- Carries one forearm of a toy robot out from its spine, and steadies the belly cover on the way.
- Datum: the spine's axis at arm height; x outward, y rearward, z up. The toy needs one on each side.
- Spine: steel sleeve, 30 mm square, with its side face at x = 15.
- Belly cover: fixed by a 4.2 mm tapping screw from behind at x = 65 + 15 = 80.
- Forearm: its slot is 15.6 mm wide. A 4.2 mm screw comes from below at x = 162 + 15 = 177. The inside ends at x = 203.
- A trim collar with a 15.4 mm square hole slides on from outside.
- Load: a child pulls down on the fist with 150 N, at x = 177 and 135 mm ahead of the axis.
- Hidden inside the covers, dry.
- 40,000 a year.

The pull bends the stub at the spine with 150 × 0.162 = 24 N m and twists it with 150 × 0.135 = 20 N m. A closed tube suits both. In 15 mm square tube with a 1.2 mm wall that is about 93 MPa of bending and 44 MPa of shear, or 120 MPa combined, against 235 MPa for S235. The square section also keeps the forearm from turning.

It is stock tube, sawn to 185 mm, drilled in a jig, welded to the spine and powder coated with it.

Both screws cut their threads in 3.3 mm holes in the tube's wall. The hole for the belly cover goes through front and rear walls, because a stub turned round for the other side shows its other face to the rear. One piece therefore serves both arms. The forearm's hole is in the lower wall only.

The part in FreeCAD (millimetres):

```python
"""Arm stub. Here x starts at the spine's side face, 15 mm out from the spine's axis."""

import FreeCAD as App
import Part
from FreeCAD import Vector

ARM_X = 177
STEEL_PILOT = 3.3
SLEEVE = 30
BAR = 15
TUBE_CORNER = 2
TUBE_WALL = 1.2
STUB_L = 185
ABDOMEN_MOUNT_X = 80


def rounded_bar(size, length, corner):
    """A square bar along x, centred on the axis, with its long edges rounded."""
    bar = Part.makeBox(length, size, size, Vector(0, -size / 2, -size / 2))
    return bar.makeFillet(corner, [e for e in bar.Edges if e.BoundBox.XLength > length / 2])


outside = rounded_bar(BAR, STUB_L, TUBE_CORNER)
inside = rounded_bar(BAR - 2 * TUBE_WALL, STUB_L, TUBE_CORNER - TUBE_WALL)
tube = outside.cut(inside)

# Through both side walls
mount_hole = Part.makeCylinder(STEEL_PILOT / 2, 2 * BAR, Vector(ABDOMEN_MOUNT_X - SLEEVE / 2, -BAR, 0), Vector(0, 1, 0))
# Through the bottom wall only
arm_hole = Part.makeCylinder(STEEL_PILOT / 2, BAR, Vector(ARM_X - SLEEVE / 2, 0, 0), Vector(0, 0, -1))

result = tube.cut(mount_hole).cut(arm_hole)
Part.show(result)
```
